On a short circuit, a magnet must trip a 125 A breaker at roughly ten times its rating. This piece is the magnet's fixed iron; the pole's own conductor is its single turn.

Datum: the back face of the conductor's riser y = 0, the case's back z = 0, the pole's middle x = 0.

- Riser: 18 wide, y = 0 to 3, flat at the back from z = 13 to 18. It carries the yoke.
- Bimetal: 16 wide, on the riser's front, z = 13 to 50. It must stay free.
- Armature: turns on a 3 mm pin at y = 6.5, z = 31, held by this piece. Its ears are 20.6 wide outside. Its flat face rests at y = 10.5, z = 11.5 to 25.5, and swings in 12°.
- Two springs, 4 mm outside, push the armature off at x = ±11.5, z = 23. Each is squeezed to 6 mm at rest and needs a seat that locates it.
- Bay: 29 wide, end wall y = -3, floor z = 3.
- Near 105 °C. Yearly: 4,000.

Iron has to pass behind the conductor and come forward on both sides to the armature. A U of 2 mm DC01 does this, stamped and bent, with nickel plating that bears brazing to the riser.

The cheeks stand 21 mm apart inside. That clears the 18 mm riser by 1.5 mm a side and the armature's ears by 0.2 mm. Outside, the U is 25 mm wide in a 29 mm bay, and its back is 1 mm from the end wall. Between its bends the web is flat for only 17 mm, so the riser's back edges, if sharp, would ride on the bends and hold it 0.06 mm off. Silver braze fills that, as it wants a gap of 0.05 to 0.15 mm.

Each cheek ends in a pole face 9 mm long that leans 12°, so the armature lands flat on it. At rest the gap runs from 2.3 mm at the top to 4.1 mm at the bottom.

The same cheeks do the other two jobs. A small peg at z = 23 centres each spring on a seat at y = 4.5, 6 mm from the armature. Above it an eye of 2.98 mm grips the pin. The pull-in current remains to be tested.

The part in CadQuery (millimetres):

```python
"""Main yoke. A U round the riser. Each cheek has a pole face, a peg for an armature spring and an eye for the armature's pin.

Here y = 0 is the middle of the breaker: the riser's back, the brief's y = 0, lies at y = -57. x and z are the brief's.
"""

from math import cos, radians, sin
import cadquery as cq


def turned(point, angle, about=(0, 0)):
    x, y, a = point[0] - about[0], point[1] - about[1], radians(angle)
    return about[0] + x * cos(a) - y * sin(a), about[1] + x * sin(a) + y * cos(a)


TERMINAL_TOP = 24
MAIN_STRAP_T = 3
MAIN_STRAP_Z = 7
MAIN_RISER = 54
PIN_SEAT = 2.98
PLATE_T = 2
MAIN_YOKE_INSIDE = 21
MAGNET_ENDS = (11.5, 20.5)
CLAPPER_AT = (-50.5, 31)
CLAPPER_SWING = 12
CLAPPER_FACE = -46.5
CLAPPER_SPRING_Z = 23
CLAPPER_SPRING_L = 6


def outline(*corners):
    """A polygon; a corner (x, y, r) is rounded."""
    points = [c[:2] for c in corners]
    sketch = cq.Sketch().polygon(points + points[:1])
    for x, y, r in (c for c in corners if len(c) == 3):
        sketch = sketch.vertices(cq.selectors.NearestToPointSelector((x, y, 0))).fillet(r).reset()
    return sketch


def channel_web(t, inside, start, end, y):
    """The web and both bends of a U whose back is at y; its cheeks begin 2 t up."""
    bend = inside / 2 - t  # x of the bends' centres
    k = sin(radians(45))
    return (
        cq.Workplane("XY", origin=(0, y, start))
        .moveTo(-bend, 0)
        .lineTo(bend, 0)
        .threePointArc((bend + 2 * t * k, 2 * t * (1 - k)), (bend + 2 * t, 2 * t))
        .lineTo(bend + t, 2 * t)
        .threePointArc((bend + t * k, 2 * t - t * k), (bend, t))
        .lineTo(-bend, t)
        .threePointArc((-bend - t * k, 2 * t - t * k), (-bend - t, 2 * t))
        .lineTo(-bend - 2 * t, 2 * t)
        .threePointArc((-bend - 2 * t * k, 2 * t * (1 - k)), (-bend, 0))
        .close()
        .extrude(end - start)
    )


back, low, seat, z = -MAIN_RISER - MAIN_STRAP_T - PLATE_T, MAIN_STRAP_Z, CLAPPER_FACE - CLAPPER_SPRING_L, CLAPPER_SPRING_Z
root, front, top = back + 2 * PLATE_T, CLAPPER_AT[0] + 3.5, CLAPPER_AT[1] + 4.2
toe, tip = (turned((CLAPPER_FACE, end), -CLAPPER_SWING, CLAPPER_AT) for end in MAGNET_ENDS)
profile = (
    outline((root, low), (toe[0], low, 1), toe, (*tip, 0.8), (seat, tip[1], 0.6), (seat, z - 1), (seat + 2, z - 1, 0.8), (seat + 2, z + 1, 0.8),
            (seat, z + 1), (seat, z + 3, 0.6), (front, z + 5, 2), (front, top, 3.5), (root - 1, top, 2), (root - 1, z - 4, 1), (root, z - 5))
    .push([CLAPPER_AT])
    .circle(PIN_SEAT / 2, mode="s")
    .reset()
)
cheek = cq.Workplane("YZ", origin=(MAIN_YOKE_INSIDE / 2, 0, 0)).placeSketch(profile).extrude(PLATE_T)
yoke = (
    channel_web(PLATE_T, MAIN_YOKE_INSIDE, low, TERMINAL_TOP - 2 * MAIN_STRAP_T, back)
    .union(cheek)
    .union(cheek.mirror("YZ"))
)

result = yoke
```
